- Joins a camera arm to the turning shaft above it. The camera's heading depends on this joint, which must go back the same way after service.
- Datum: the shaft's axis, and this part's top face.
- Shaft: a 60 mm flange, 10 mm thick, with a 28 mm nose 3 mm long. Four M5 threads lie on a 23.5 mm radius at 45°, 135°, 225° and 315°, and a 4 mm dowel at 0°. Six cables come down its 18 mm bore.
- Arm: two upright plates with inner faces at y = ±36. Their M5 holes are at x -28, -3 and 22, and their 4 mm dowels at x -15 and 10, all 7 mm below the datum.
- A swinging strap comes up to 19 mm below the datum. With the arm raised, its motor stands in front of this part, beyond x = 34, and reaches up to 4 mm below the datum.
- Load: 110 N down, 30 N m of bending, 40 N m of turning.
- Sewer air and splashes.
- 5 a year.

Everything the camera sees passes through this joint, so screws clamp and dowels locate. I mill one block of 6061, 68 × 72 × 14 mm, and anodise it.

A 28.06 mm recess, 4 mm deep, centres on the shaft's nose and cannot bottom on it. A reamed hole for the 4 mm dowel fixes the angle. Behind the recess a 22 mm hole gives the cables room to bend away.

Bending puts 30 N m / (4 × 16.6 mm) = 450 N on each M5 screw. Counterbores 3 mm deep give a 20 mm screw 9 mm of thread in the flange.

The arm's plates bolt to the two long edges, with three M5 threads and two dowel holes in each. At 14 mm thick, 4.5 mm of metal stays above and below each thread, and the strap still has 5 mm of room. The front edge ends at x = 30, 4 mm short of the raised motor.

CAD program (build123d, mm):

```python
"""Shoulder plate."""

import math
from build123d import *

UP = (0, 0, 1)
DOWN = (0, 0, -1)
PITCH = {3: 0.5, 4: 0.7, 5: 0.8, 6: 1, 8: 1.25, 10: 1.5, 24: 3}  # ISO 261 coarse
CLEAR = {3: 3.4, 4: 4.5, 5: 5.5, 6: 6.6, 8: 9, 10: 11}  # ISO 273 medium
LEAD_IN = 0.5
DOWEL_D, DOWEL_DEEP = 4, 8  # ISO 2338 pins: diameter, and depth in this plate
FLANGE_BOLTS = 23.5
SHOULDER_T = 14
SHOULDER_X = (-38, 30)
SHOULDER_SCREWS = (-28, -3, 22)
SIDE = 44
SIDE_T = 8
SHOULDER_DOWELS = (-15, 10)


def polar(r, angle, z=0):
    return (r * math.cos(math.radians(angle)), r * math.sin(math.radians(angle)), z)


def circle(r, z, angles=(45, 135, 225, 315), x=0):
    """Places on a bolt circle."""
    return [(x + polar(r, a)[0], polar(r, a)[1], z) for a in angles]


def half(*points):
    """Half section about Z through (radius, z); a third number chamfers that corner."""
    path = []
    for before, point, after in zip(points[-1:] + points[:-1], points, points[1:] + points[:1]):
        here = Vector(point[0], 0, point[1])
        path += [here + (Vector(p[0], 0, p[1]) - here).normalized() * point[2] for p in (before, after)] if len(point) > 2 else [here]
    return Face(Wire.make_polygon(path))


def outline(*points):
    """Flat outline through (x, y); a third number rounds that corner."""
    face = Face(Wire.make_polygon([p[:2] for p in points]))
    for x, y, r in (p for p in points if len(p) > 2):
        face = face.fillet_2d(r, [face.vertices().sort_by_distance((x, y, 0))[0]])
    return face


def oblong(x0, x1, y0, y1, r=0):
    return outline(*[(x, y, r) if r else (x, y) for x, y in ((x0, y0), (x1, y0), (x1, y1), (x0, y1))])


def block(x0, x1, y0, y1, z0, z1, r=0, mode=Mode.ADD):
    extrude(Pos(0, 0, z0) * oblong(x0, x1, y0, y1, r), z1 - z0, UP, mode=mode)


def drill(places, along, d, depth, tap=0, blind=False, ream=False, bore=None, flat=False, sink=False):
    """Holes from each place. tap: the pitch; blind holes end in the drill's point unless flat; bore: (diameter, depth) of a counterbore; sink breaks the mouth's edge."""
    wall = [(bore[0] / 2, 0), (bore[0] / 2, bore[1]), (d / 2, bore[1])] if bore else [(d / 2 + LEAD_IN, 0), (d / 2, LEAD_IN)] if ream or sink else [(d / 2, 0)]
    wall.append((d / 2, depth))
    if blind and tap:
        wall += [((d - tap) / 2, depth), ((d - tap) / 2, depth + 3 * tap)]
    r, z = wall[-1]
    tool = Solid.revolve(half((0, 0), *wall, (0, z + (0.6 * r if blind and not flat else 0))), 360, Axis.Z)
    add([Plane(place, z_dir=along) * tool for place in places], mode=Mode.SUBTRACT)


def tapped(places, along, m, depth, blind=True):
    drill(places, along, m, depth, tap=PITCH[m], blind=blind)


def dowelled(places, along, depth=DOWEL_DEEP + 1, blind=True, d=DOWEL_D):
    drill(places, along, d, depth, ream=True, blind=blind)


SHOULDER_HALF = SIDE - SIDE_T

with BuildPart() as plate:
    block(*SHOULDER_X, -SHOULDER_HALF, SHOULDER_HALF, -SHOULDER_T, 0, r=2)
    revolve(half((0, 0), (14.03, 0), (14.03, -4), (11, -4), (11, -SHOULDER_T), (0, -SHOULDER_T)), Axis.Z, mode=Mode.SUBTRACT)
    drill(circle(FLANGE_BOLTS, -SHOULDER_T), UP, CLEAR[5], SHOULDER_T, bore=(9.5, 3))
    dowelled([(FLANGE_BOLTS, 0, 0)], DOWN, SHOULDER_T, blind=False)
    for s in (-1, 1):
        tapped([(x, s * SHOULDER_HALF, -SHOULDER_T / 2) for x in SHOULDER_SCREWS], (0, -s, 0), 5, 10)
        dowelled([(x, s * SHOULDER_HALF, -SHOULDER_T / 2) for x in SHOULDER_DOWELS], (0, -s, 0))

result = plate.part
```
